Beside a satellite's main camera sits a small finder camera. One part must hold its glass, set its focus and shade its sensor from stray light that comes from the main camera's openings nearby.

Datum: the front face of the sensor's package, on the optical axis; heights toward the scene, in mm.

- Package: 11.4 square, with a recess 7.5 square and 0.6 deep.
- Front plate: from 11.2 to 19.7, with a through thread M8 x 0.5. Only its outside is reachable once it is fitted.
- Glass, by diameter and height of its rear seat: lens 4 at 8.2; aperture disc 4.5 at 10.7; lens 5 at 12.2; filter 6 at 15.2. All go in from the front.
- Clear bore behind the glass: 3.
- The part must not touch the sensor while the plate goes on.
- Launch at 42 g, then vacuum.
- Two a year.

Shade is the hard part. The rear end is a hood, 12 mm outside and 7 mm inside, that stops 0.3 mm above the sensor's package. Its wall covers the package's flat rim, so stray light meets only a low slit, about 2 mm long at the middle of each side.

The hood is wider than the M8 thread, so the barrel enters the plate from behind. A 7 mm neck lies between thread and hood, and the hood's shoulder stands 3.5 mm behind the plate, which is the travel. Screwed two turns too far, the barrel stands 1 mm further from the sensor while the plate is fitted. It is then turned back into focus from the front by a blade in a slot 1 mm wide and 0.6 mm deep, and locked with epoxy.

The bore steps down from 6.05 to 5.05, 4.55 and 4.05 mm, so each glass drops onto its own seat with 0.05 mm of play. The barrel has nothing to keep it there: three dots of low-outgassing epoxy at its edge hold it through launch, and the gaps between the dots let the air behind it out in vacuum.

It is turned in 303. The hood comes first and then serves as the grip, so seats and thread are cut in one chucking and share an axis. Flat black paint finishes it, with the thread and the glass's bores and seats masked: 0.025 mm of paint on a bore's wall would take up all the play. Bright steel there would scatter glare through the lenses, so the whole barrel is first blackened chemically, which adds only about 0.001 mm, and left free of oil for the epoxy and the vacuum.

The model, in CadQuery:

```python
"""Finder barrel. z = 0 lies 5.7 mm above the front face of the sensor's package; z points toward the scene."""

import cadquery as cq

FINDER_LENSES = [(4, 2.5, 1, -12.8, 5.4), (5, 6.5, 1, 4.5, -6.7)]  # diameter, seat, rim, and the radii of the front and back faces, negative where hollow; focal length 11.5 mm
DRIVER_SLOT = (1, 0.6)
FINDER_D = 8
FINDER_LENGTH = 13.5
FINDER_NECK = 4.5
FINDER_FILTER, FINDER_STOP = (6, 9.5), (4.5, 5)  # diameters and seats; the disc's 1 mm hole, magnified by the front lens, gives about f/10
HOOD_D, HOOD_BORE, HOOD_REACH, HOOD_SHOULDER = 12, 7, 5.4, 2


def turned(profile):
    """A body of revolution about z, from (radius, z) corners."""
    return cq.Workplane("XZ").polyline(profile).close().revolve(360, (0, 0), (0, 1))


def stepped(seats, through, top):
    """A bore with a seat for each glass, as (radius, z) corners from the top down."""
    corners, z = [], top
    for d, seat, *_ in seats[::-1]:
        corners += [(d / 2 + 0.025, z), (d / 2 + 0.025, seat)]
        z = seat
    return corners + [(through / 2, z)]


FINDER_BORE = stepped(sorted([*FINDER_LENSES, FINDER_STOP, FINDER_FILTER]), 3, FINDER_LENGTH)
FINDER_HOOD = [(HOOD_BORE / 2, 0), (HOOD_BORE / 2, -HOOD_REACH), (HOOD_D / 2, -HOOD_REACH), (HOOD_D / 2, HOOD_SHOULDER)]
FINDER_BARREL = [(FINDER_D / 2 - 0.5, HOOD_SHOULDER), (FINDER_D / 2 - 0.5, FINDER_NECK), (FINDER_D / 2, FINDER_NECK), (FINDER_D / 2, FINDER_LENGTH - 0.4), (FINDER_D / 2 - 0.4, FINDER_LENGTH)]

slot = cq.Workplane("XY", origin=(0, 0, FINDER_LENGTH)).rect(DRIVER_SLOT[0], FINDER_D + 1).extrude(-DRIVER_SLOT[1])

result = turned(FINDER_HOOD + FINDER_BARREL + FINDER_BORE + [(FINDER_BORE[-1][0], 0)]).cut(slot)
```
